The closure at a power module's outer end lets out 7.2 l/s of air through openings up to 5 mm wide and carries a handle pulled with 150 N and an inlet pushed with 60 N. Across from the latch side and up from the underside, it fits between walls at 1 and 76, floor at 1 and lid at 79; M3 case screws enter both sides 5 mm behind the face, 9.5, 51.8 and 67.2 up, the latch side's lowest threading into a floor tab. A 3.5 mm wide tab of the latch side's wall turns in 5.6 mm behind the face, 59.5 to 61.5 up. It takes an inlet (cut-out 20 × 27.5) at (23.5, 37), a 4.5 mm lamp at (13, 61), an M4 earth stud at (22, 64) and 2.9 mm handle screws at (47.5, 11) and (47.5, 45), with 4 mm free in front. A 15 mm latch leaf, 27.9 up with its inner face at 2.2, must stop after 3.2 mm; 200,000 a year.

Air wants holes and the handle wants metal, so the panel gets both vents and a rib. It is pressed from 1.0 mm galvanised steel in a progressive die.

Eighty-four 5 mm square vents at 6 mm pitch open about 2,080 mm², and 7.2 l/s leaves at 3.5 m/s. The handle's pull bends the sheet with about 1.7 N·m. The vents leave 16 mm of sheet at the upper screw, or 12.6 mm without its hole, which would see some 810 MPa if flat. A rib 3 mm high, with a crest of 8 × 66 mm, brings that to about 205 MPa, under the 250 MPa or so at which such sheet commonly yields, and lips 7 mm deep at top and bottom carry the load across to the side flanges.

Those flanges have five drawn and tapped M3 collars. At the latch side's lowest screw there is a 3.4 mm clearance hole instead, since the thread lies behind. A slot open to the latch side ends 5.4 mm across, which stops the leaf after its 3.2 mm.

The model, in CadQuery:

```python
"""End panel. x runs outward from the case's other end, with the face at 201; y runs across from the latch side, z up from the underside."""

import cadquery as cq
from math import radians, tan

LENGTH, WIDTH, HEIGHT = 201, 77, 80
T = 1.0
CORNER = 0.5
MID = WIDTH / 2
GAP = 0.3
STEP_Z = 59.5
SMALL_TAB = 3.5
PANEL_FLANGE, PANEL_LIP = 10.5, 7
END_X = LENGTH - 5                          # clear of the panel's bend
REAR_SCREWS = [(END_X, 9.5), (END_X, 51.8), (END_X, 67.2)]  # wall, wall, cover
CORNER_SCREW = REAR_SCREWS[0]
COLLAR_H = 1.1
M3 = 3
M3_CLEAR = 3.4
M4 = 4
LATCH_Z = 27.9
LEAF_T = 1.2
LEAF_W = 15
LEAF_HUMP = (150, 156, 180)
LATCH_ANGLE = 3.6
LATCH_STOP = T + LEAF_T + (LENGTH - LEAF_HUMP[0]) * tan(radians(LATCH_ANGLE))
VENT, VENT_PITCH, VENT_ROWS = 5, 6, 12
VENT_FIELDS, RIB_VENTS = [(22, 6), (64, 3)], (19, 25, 31, 61, 67)  # middle and columns of each field; heights on the rib
INLET_AT = (23.5, 37)
INLET_CUT = (20, 27.5)
LAMP_AT, LAMP_D, STUD_AT = (13, 61), 4.5, (22, 64)
RIB_L, RIB_H = 66, 3
HANDLE_X = LENGTH + RIB_H
HANDLE_Y = 47.5
HANDLE_Z = 28
HANDLE_H = 41
HANDLE_W = 8
HANDLE_BAR = 7
HANDLE_SCREWS = [(HANDLE_Y, HANDLE_Z + side * (HANDLE_H - HANDLE_BAR) / 2) for side in (-1, 1)]


def block(xs, ys, zs):
    """A box between limits in x, y and z."""
    size = [b - a for a, b in (xs, ys, zs)]
    return cq.Workplane("XY").box(*size, centered=False).translate((xs[0], ys[0], zs[0]))


def bent(plane, start, edge, inner, span):
    """A strip of sheet bent from a lip into the face, over a span of the plane's normal."""
    way = T if inner > edge else -T
    return (
        cq.Workplane(plane)
        .workplane(offset=span[0])
        .moveTo(start, edge - way / 2)
        .lineTo(face - 1.5 * T, edge - way / 2)
        .tangentArcPoint((face + T / 2, edge + 1.5 * way), relative=False)
        .lineTo(face + T / 2, inner)
        .lineTo(face - T / 2, inner)
        .lineTo(face - T / 2, edge + 1.5 * way)
        .tangentArcPoint((face - 1.5 * T, edge + way / 2), relative=False)
        .lineTo(start, edge + way / 2)
        .close()
        .extrude(span[1] - span[0])
    )


def grid(middle, pitch, across, up):
    return [(middle[0] + (i - (across - 1) / 2) * pitch, middle[1] + (j - (up - 1) / 2) * pitch) for i in range(across) for j in range(up)]


def about(middle, width):
    return middle - width / 2, middle + width / 2


def collars(sheet, points):
    """The sheet with drawn and tapped M3 collars."""
    spots = cq.Workplane("XZ", origin=(0, T, 0)).pushPoints(points)
    drawn = spots.circle((M3 + T) / 2).extrude(-T - COLLAR_H)
    tapped = spots.circle(M3 / 2).extrude(-T - COLLAR_H)
    return sheet.union(drawn).cut(tapped)


def rounded(width, height, radius):
    return cq.Sketch().rect(width, height).vertices().fillet(radius)


def rib(base):
    """The rib's tapered form, standing on a given x."""
    return (
        cq.Workplane("YZ", origin=(base, HANDLE_Y, HEIGHT / 2))
        .placeSketch(rounded(HANDLE_W + 2 * RIB_H, RIB_L + 2 * RIB_H, T + RIB_H))
        .extrude(RIB_H, taper=45)
    )


PANEL_TAB_X = END_X - 0.6

face = LENGTH - T / 2
flange = bent("XY", LENGTH - PANEL_FLANGE, 1.5 * T, 4 * T, (4 * T, LATCH_Z - LEAF_W / 2 - 4)).union(
    bent("XY", LENGTH - PANEL_FLANGE, 1.5 * T, 4 * T, (LATCH_Z + LEAF_W / 2 + 4, HEIGHT - 4 * T))
)
flange = collars(flange, REAR_SCREWS[1:])
far_flange = collars(flange, [CORNER_SCREW]).mirror("XZ", (0, MID, 0))

panel = block((LENGTH - T, LENGTH), (3 * T, WIDTH - 3 * T), (3 * T, HEIGHT - 3 * T))
panel = panel.union(flange).union(far_flange)
panel = panel.cut(cq.Workplane("XZ").pushPoints([CORNER_SCREW]).circle(M3_CLEAR / 2).extrude(-2 * T))
for edge, inner in ((1.5 * T, 4 * T), (HEIGHT - 1.5 * T, HEIGHT - 4 * T)):
    panel = panel.union(bent("XZ", LENGTH - PANEL_LIP, edge, inner, about(-MID, WIDTH - 8 * T)))
panel = panel.cut(block(about(PANEL_TAB_X, SMALL_TAB + 0.6), (T, 2 * T), (STEP_Z - GAP, STEP_Z + 2 * T + GAP)))

# the rib takes the handle's pull and the plug's push to the lips
panel = panel.union(rib(LENGTH)).cut(rib(LENGTH - T))

taken = [(INLET_AT, 13, 17), (STUD_AT, 5, 5), (LAMP_AT, 3, 3), ((0, LATCH_Z), 9, 12)]
cells = [cell for y, columns in VENT_FIELDS for cell in grid((y, HEIGHT / 2), VENT_PITCH, columns, VENT_ROWS)] + [(HANDLE_Y, z) for z in RIB_VENTS]
vents = [(y, z) for y, z in cells if all(abs(y - at[0]) > w or abs(z - at[1]) > h for at, w, h in taken)]
for points, size in (
    (vents, (VENT, VENT)),
    ([INLET_AT], INLET_CUT),
    ([(0, LATCH_Z)], (2 * LATCH_STOP, LEAF_W + 1.4)),
):
    panel = panel.cut(
        cq.Workplane("YZ", origin=(HANDLE_X, 0, 0))
        .pushPoints(points)
        .placeSketch(rounded(*size, CORNER))
        .extrude(-RIB_H - T)
    )
for points, d in (([STUD_AT], M4), ([LAMP_AT], LAMP_D), (HANDLE_SCREWS, M3_CLEAR)):
    panel = panel.cut(
        cq.Workplane("YZ", origin=(HANDLE_X, 0, 0))
        .pushPoints(points)
        .circle(d / 2)
        .extrude(-RIB_H - T)
    )

result = panel
```
